Two parallel arms form the inner frame of a scissor lift, and this tie keeps them parallel. The arms' inner faces are 170 mm apart and their sides are 50 mm deep; the tie's centre lies 300 mm from the hinge at one end of the arms and 840 mm from the rollers at the other. A dog pulling sideways on the table can push the roller ends across with 180 N, and the tie should be able to resist that alone. Another frame's tie passes just above when the lift is folded, so nothing may stand more than 5 mm above the arms' upper edges. The lift is often splashed and wiped. 2,000 are needed each year.

The sideways push tries to turn the frame into a lozenge, so the tie must be deep along the arms. I use a 25 x 50 x 1.5 mm tube laid flat, with its 50 mm side along them. At only 25 mm high, it fits within the arms' depth.

If the tie alone resists the push, the arms swing about the hinge, 1140 mm from the rollers, and each end of the tie takes 180 N x 1140 mm / 2 = 103 Nm. That is about 38 MPa, so S235 and the thin wall are enough.

The tube is sawn square to 170 mm and butts between the arms, where the 50 mm faces give long welds that hold the corners stiff. It needs no holes or further shaping, and is powder-coated with the welded frame.

The part in CadQuery (millimetres):

```python
"""Inner tie, centred on the origin: x runs from arm to arm, y up through the arms' depth and z along the arms."""

import cadquery as cq

FRAME = (25, 50, 1.5)
INNER_ARM, OUTER_ARM = (20, 50, 2), (20, 50, 1.5)
CORNER = 1.5  # outside corner radius of a tube, in walls
OUTER_Y, FINGER_GAP = 140, 25  # gap between the passing arms
OUTER_IN = OUTER_Y - OUTER_ARM[0] / 2
INNER_FACE = OUTER_IN - FINGER_GAP
INNER_IN = INNER_FACE - INNER_ARM[0]

w, h, wall = FRAME
bore = (
    cq.Workplane("XY")
    .box(2 * INNER_IN, w - 2 * wall, h - 2 * wall)
    .edges("|X")
    .fillet((CORNER - 1) * wall)
)
result = (
    cq.Workplane("XY")
    .box(2 * INNER_IN, w, h)
    .edges("|X")
    .fillet(CORNER * wall)
    .cut(bore)
)
```
